A push rod links a servo's arm to a wing flap. At each end the rod swings on a pivot that stands out from one side of a lever. Design that pivot.

Measured from the lever's face:
- The lever is 8 mm thick, with a tapped M8 hole that takes 14 kN of screw tension.
- The rod's eye holds a pressed-in bush: bore 16.05, outside 18, length 12. It must turn freely, with 0.1 to 0.3 mm of end play.
- The rod must stay on even if its bush works loose.

Load: 3 kN across the pivot in normal use, 5 kN at peak, in both directions. The joint may not rock. It swings through about ±25°, unlubricated, in damp air. Eighty a year.

A solid stud would put the bending into its M8 thread. I use a sleeve instead, clamped end-on to the lever by an M8 screw through its 8.1 mm bore. The clamped foot keeps the bending out of the screw. On a bare foot, friction would hold only about 2 kN across the joint. Normal use brings 3 kN, 1 kN more than that, so at each reversal the sleeve would slip by 0.1 mm or more, until its bore bears on the screw, and could work the screw loose. So a diamond-coated friction shim, 15 by 8.1 and 0.1 mm thick, goes under the foot. The shim is narrower than the seat, so that its grit stays clear of the bush even when it lies off-centre. With a friction coefficient of 0.5 the shim holds 14 × 0.5 = 7 kN, more than the 5 kN peak.

The bush fixes the 16 mm diameter. The seat is 12.1 long and stands on the 0.1 mm shim, so the bush has 12.2 between lever and flange, which gives 0.2 mm of end play. Beyond it a 24 mm flange, wider than the 18 mm hole in the rod, keeps the rod on. The overall length is 16, so an M8 × 25 screw fills the lever's thread.

The foot must stay shut at 5 kN. The load acts 6.1 mm from the lever, so it tips the sleeve with 30 N m. Clamped with 14 kN, the foot on its 15 by 8.1 shim only starts to open at 34 N m.

Stainless 420 gives the dry bush a smooth surface that resists rust. The part is turned, drilled and parted off in one set-up.

The part in FreeCAD (millimetres):

```python
"""Link sleeve. A screw clamps it end-on to the lever; the push rod's bush turns on it, behind its flange."""

import FreeCAD as App
import Part
from FreeCAD import Vector

HINGE_PIN = 16
HINGE_BUSH = (16.05, 18, 12, 24, 1)
SHIM_T = 0.1  # a diamond-coated friction shim, 15 x 8.1, lies between lever and foot
LINK_SLEEVE = (8.1, HINGE_BUSH[2] + 0.2 - SHIM_T, 16)


def turned(profile):
    """Revolves points (radius, z) about z."""
    points = [Vector(r, 0, z) for r, z in profile]
    face = Part.Face(Part.makePolygon(points + points[:1]))
    return face.revolve(Vector(0, 0, 0), Vector(0, 0, 1), 360)


(bore, seat, length), rim = LINK_SLEEVE, HINGE_BUSH[3]
piece = turned([(bore / 2, 0), (HINGE_PIN / 2, 0), (HINGE_PIN / 2, seat), (rim / 2, seat), (rim / 2, length), (bore / 2, length)])

result = piece
Part.show(result)
```
